The spring drive of our switch is built between two frame plates; this is the rear one. Positions are x right and z up from the main shaft, in mm, seen from the front.

Three 20 mm shafts run here in flanged bushes, 23 mm outside: the main shaft at (0, 0) and the operating shafts at (−100, 142) and (−100, −142). Behind stand four spacers tapped M8, at (35, −74), (37, 37), (−70, −74) and (−112, 35), which carry the whole drive. In front, pillars with M8 ends lead to the other frame plate from (10, 110), (−45, 157) and (−155, −172). A hollow one stands over the first spacer.

At dead centre the drive's spring pushes the operating shafts apart with 2.25 kN. About 1.3 kN of that reaches each of their bushes here. The drive does 1,000 operations indoors and must be earthed through its frame. Yearly need: 1,500.

The spring pushes the two operating shafts apart, and one flat plate takes that as a pull within itself instead of passing it to the spacers. I laser-cut it from 3.42 mm mild steel.

All three bush holes are in this one piece, so the shaft distances do not depend on assembly. They are finished to 23 mm after cutting, because the bushes are pressed in. The load on a hole's edge is 1,300 / (23 x 3.42) = 17 N/mm².

The upper bush is pushed towards the top edge, where 14.5 mm of plate remains. In shear that makes 1,300 / (2 x 14.5 x 3.42) = 13 N/mm², which is low for this steel.

The spacers and pillars get 9 mm holes for M8, so the drive can settle on its four spacers before it is tightened. The plate is zinc-plated and yellow passivated against rust; this finish still conducts, so the frame is earthed through its bolts.

The part in FreeCAD (millimetres):

```python
"""Rear plate, drawn flat: y here is the brief's z (up), and z runs through the thickness, from the rear face to the front."""

import math

import FreeCAD as App
import Part
from FreeCAD import Vector

PLATE = 3.42
CLEAR = {4: 4.1, 5: 5.5, 6: 6.4, 8: 9, 10: 11, 12: 13}


def polar(radius, angle):
    a = math.radians(angle)
    return Vector(radius * math.cos(a), radius * math.sin(a), 0)


STUDS = [(35, -74), (37, 37), (-70, -74), (-112, 35)]
PILLARS = [(10, 110), (-45, 157), (-155, -172)]
MIDDLE = Vector(-100, 0, 0)
SHAFT_Z = 142
BUSH_D = 23
SIDES = (0, 180)
SHAFTS = [MIDDLE + polar(SHAFT_Z, side - 90) for side in SIDES]
REAR_EDGE = [(-171, -238, 14), (-4, -238, 10), (-4, -207, 6), (46, -207, 14), (46, 168, 14), (-118, 168, 20), (-171, 95, 20)]
REAR_HOLES = [(35, 155, 7), (34, 89, 7), (34, -102, 7), (32, -197, 5), (28, -163, 4)]


def outline(corners, thickness):
    """A polygon; a third number rounds its corner."""
    points = [Vector(corner[0], corner[1], 0) for corner in corners]
    wire = Part.makePolygon(points + points[:1])
    solid = Part.Face(wire).extrude(Vector(0, 0, thickness))
    for x, y, radius in (corner for corner in corners if len(corner) > 2):
        middle = Vector(x, y, thickness / 2)
        edge = min(solid.Edges, key=lambda e: e.CenterOfMass.distanceToPoint(middle))
        solid = solid.makeFillet(radius, [edge])
    return solid


def rounds(holes, thickness):
    return [Part.makeCylinder(d / 2, thickness + 2, Vector(x, y, -1)) for x, y, d in holes]


def sized(places, d):
    return [(at[0], at[1], d) for at in places]


CENTRE = (0, 0)
shape = outline(REAR_EDGE, PLATE)
holes = [*REAR_HOLES, *sized(PILLARS + STUDS, CLEAR[8]), *sized([*SHAFTS, CENTRE], BUSH_D)]

result = shape.cut(rounds(holes, PLATE))
Part.show(result)
```
